On the far side of a leg exerciser, a hand lever moves a latch pin to free the thigh's length setting, and this block carries that lever on the inboard face of a sliding bar. From the lever's pivot axis, the bar's flat face is 17.5 mm wide and centred 11 mm below; from 8 mm on the knee side to 46 mm on the hip side it is cut away above a line 9.4 mm below the axis. The lever turns on a 6 mm pin, its hub reaches 11.7 mm in from the bar's face, and its tail points to the hip and dips 7.5°; a 6 mm spring stands under the tail 20 mm from the pivot and 4.3 mm from the bar, between the tail's underside 4 mm below the axis and a seat 12.4 mm lower. The hand pulls the lever with, say, 100 N up to 60 mm from the pivot, until the tail's end rests on the floor of the bar's cut-away, 38 mm from the pivot. The block feels none of the leg's load, and we need 1,000 a year.

The lever has to work inside the block, so I start from 20 mm 6061 flat bar and mill a pocket 12 mm deep from the bar's side. That clears the hub by 0.3 mm and leaves an 8 mm wall to hold the pivot pin, pressed into a 5.98 mm hole.

The pin stands out of that wall like a peg. With the lever on its stop, it holds the hand's 100 N and the tail's 100 × 60 / 38 = 158 N, at most 258 N together. Even at the hub's far end, 15.5 mm out, that bends it at 258 × 15.5 / 21.2 = 189 MPa, which a hardened dowel bears easily, so it needs no second support.

Round the pin the outline is an ear of 7.5 mm radius; the rest stays within the bar's 17.5 mm face. The pocket's floor lies level with the bar's own cut-away, so the tail dips into one clear space. A 6.5 mm hole, 7 mm deep, seats the spring and leaves 3.4 mm of metal below. Two clearance holes for M4, 20 and 34 mm to the knee side of the pivot, fix the block where the bar is still full height.

The model, in FreeCAD:

```python
"""Far latch block: its face against the bar is at z = 0, and z points inboard.

x runs from the thigh's hip pivot toward the knee and y up from the bar's middle, so the lever's pivot axis is at x = 130, y = 11.
The bar slides in a channel that has the same middle. Sizes that end in _Y are distances from the machine's middle plane."""

import math
import FreeCAD as App
import Part
from FreeCAD import Vector

TIGHT = 0.02  # holes for dowels, bearings and keys are this much under size


def polar(r, angle, about=(0, 0)):
    return about[0] + r * math.cos(math.radians(angle)), about[1] + r * math.sin(math.radians(angle))


def bearing_to(point, start=(0, 0)):
    return math.degrees(math.atan2(point[1] - start[1], point[0] - start[0]))


CHANNEL_H = 32
CHANNEL_D = 15
CHANNEL_FLANGE = 3
LIP_H = 4
SLIDE_PLAY = 0.25
HEAD_H = CHANNEL_H - 2 * CHANNEL_FLANGE - 2 * SLIDE_PLAY
NECK_H = HEAD_H - 2 * LIP_H
LEVER_PIN_D, LATCH_PIN_D, LATCH_ARM, LEVER_LIFT = 6, 4, 38, 7.5
LATCH_LEVEL = CHANNEL_H / 2 - CHANNEL_FLANGE - LATCH_PIN_D / 2  # above the channel's middle
LEVER_GAP = 0.5
LEVER_HUB = 15.2
LATCH_BOSS_R = 4.4
LEVER_SPRING = (20, 7.8)  # along the tail, across it
SPRING_HOLE = 6.5
SPRING_SEAT = 7
LATCH_FLOOR = LATCH_LEVEL - LATCH_BOSS_R - LATCH_ARM * math.sin(math.radians(LEVER_LIFT))
LATCH_ROOM = (-8, 46)  # along the tail
STRUT_Y = 193.5  # the channel's back
THIGH_LEVER_S = 130
LATCH_BLOCK_ENDS, LATCH_BLOCK_T, LATCH_BLOCK_EAR, LATCH_BLOCK_BOLTS = (100, 171), 20, 7.5, (150, 164)
DISC_T = 5
DISC_Y = 169.5


def normals(circles):
    """The outward direction of each straight that runs anticlockwise from one circle (x, y, r) to the next; a negative radius is a hollow."""
    return [bearing_to(b, a) - math.degrees(math.acos((a[2] - b[2]) / math.dist(a[:2], b[:2]))) for a, b in zip(circles, circles[1:] + circles[:1])]


CLEARANCE = {3: 3.4, 4: 4.5, 5: 5.5}


def joined(arcs):
    """The face inside arcs that straight lines join."""
    edges = []
    for arc, following in zip(arcs, arcs[1:] + arcs[:1]):
        edges.append(Part.Arc(*arc).toShape())
        if (arc[2] - following[0]).Length > 1e-6:
            edges.append(Part.LineSegment(arc[2], following[0]).toShape())
    return Part.Face(Part.Wire(edges))


def wrap_round(circles):
    """The outline that runs anticlockwise round circles (x, y, r); a negative radius is a hollow."""
    outward, arcs = normals(circles), []
    for k, (*centre, r) in enumerate(circles):
        sweep = (outward[k] - outward[k - 1]) % 360 - 360 * (r < 0)
        arcs.append([Vector(*polar(r, outward[k - 1] + sweep * share, centre), 0) for share in (0, 0.5, 1)])
    return joined(arcs)


def bore(d, depth, at, way=Vector(0, 0, 1)):
    """A hole that goes down from a point on a face whose outward normal is way."""
    return Part.makeCylinder(d / 2, depth, at, way * -1)


def latch_room(pivot, way, depth):
    """What a slider leaves free for the lever's tail; way: where the tail points."""
    ends = [pivot + way * reach for reach in LATCH_ROOM]
    room = Part.makeBox(abs(ends[1] - ends[0]), CHANNEL_H - LATCH_FLOOR, depth, Vector(min(ends), LATCH_FLOOR, 0))
    corners = [e for e in room.Edges if abs(e.CenterOfMass.y - LATCH_FLOOR) < 1e-6 and abs(e.CenterOfMass.z - depth / 2) < 1e-6]
    return room.makeFillet(3, corners)


THIGH_BAR_Y = DISC_Y + DISC_T
THIGH_LEVER_Y = STRUT_Y - CHANNEL_D - LEVER_GAP
LATCH_BLOCK_POCKET = THIGH_BAR_Y - THIGH_LEVER_Y + LEVER_HUB + 0.3
LATCH_BLOCK_SPRING = (THIGH_LEVER_S - LEVER_SPRING[0], THIGH_BAR_Y - THIGH_LEVER_Y + LEVER_SPRING[1])


def latch_block_outline():
    (start, end), half, r = LATCH_BLOCK_ENDS, NECK_H / 2, 4
    return wrap_round([(start + r, r - half, r), (end - r, r - half, r), (end - r, half - r, r), (THIGH_LEVER_S + 14, half + 6, -6), (THIGH_LEVER_S, LATCH_LEVEL, LATCH_BLOCK_EAR),
                       (THIGH_LEVER_S - 14, LATCH_FLOOR + 6, -6), (start + r, LATCH_FLOOR - r, r)])


def make_far_latch_block():
    block = latch_block_outline().extrude(Vector(0, 0, LATCH_BLOCK_T))
    block = block.cut(latch_room(THIGH_LEVER_S, -1, LATCH_BLOCK_POCKET))
    block = block.cut(bore(LEVER_PIN_D - TIGHT, LATCH_BLOCK_T, Vector(THIGH_LEVER_S, LATCH_LEVEL, LATCH_BLOCK_T)))
    for x in LATCH_BLOCK_BOLTS:
        block = block.cut(bore(CLEARANCE[4], LATCH_BLOCK_T, Vector(x, 0, LATCH_BLOCK_T)))
    block = block.cut(bore(SPRING_HOLE, SPRING_SEAT, Vector(LATCH_BLOCK_SPRING[0], LATCH_FLOOR, LATCH_BLOCK_SPRING[1]), Vector(0, 1, 0)))
    return block.removeSplitter()


result = make_far_latch_block()
Part.show(result)
```
